- Keeps the inner rings of two ball bearings apart in the neck of a robot, where a spindle turns the head.
- Bearings: 25 × 37 × 7, inner rings 28.8 outside. Between the outer rings stands another spacer, 73 long, with a bore of 33 that doesn't turn.
- The spindle is 24.98 across here. It carries this piece round, up to 45° each way.
- On assembly the spindle is pressed into the upper inner ring while a tube supports the lower one from below. The press force must go from ring to ring and not through the balls. Allow 2 kN.
- Slow and dry; 120 needed a year.

Without a spacer here, the force of pressing the spindle in would cross the balls of both bearings. A plain tube between the inner rings carries it straight down to the support.

Length matters most. If it differs from the outer spacer, the bearings are loaded sideways or left loose. So it is turned from aluminium tube, parted off, and faced to the measured length of the outer spacer it goes with, 73 nominal.

The outside is 28.5, just inside the 28.8 of the rings, so it touches only rings that turn with it, and it stays more than 2 clear of the outer spacer. The bore is 25.2, which slides over the spindle without a fit of its own. That leaves a wall of 1.65 and 139 mm² of section. At 2 kN it sees 14 MPa.

The model, in OpenSCAD:

```openscad
// Inner spacer. Between the inner rings. The spindle is pressed in against a tube under the lower ring, so no force passes the balls.

$fn = 96;

bearing_bore = 25;
bearing_w = 7;
housing_h = 88;
housing_seat = 1;
inner_sleeve = [28.5, bearing_bore + 0.2];
sleeve_l = housing_h - housing_seat - 2 * bearing_w;

module ring(outer, inner, length) {
    linear_extrude(length)
        difference() {
            circle(d = outer);
            circle(d = inner);
        }
}

ring(inner_sleeve[0], inner_sleeve[1], sleeve_l);
```
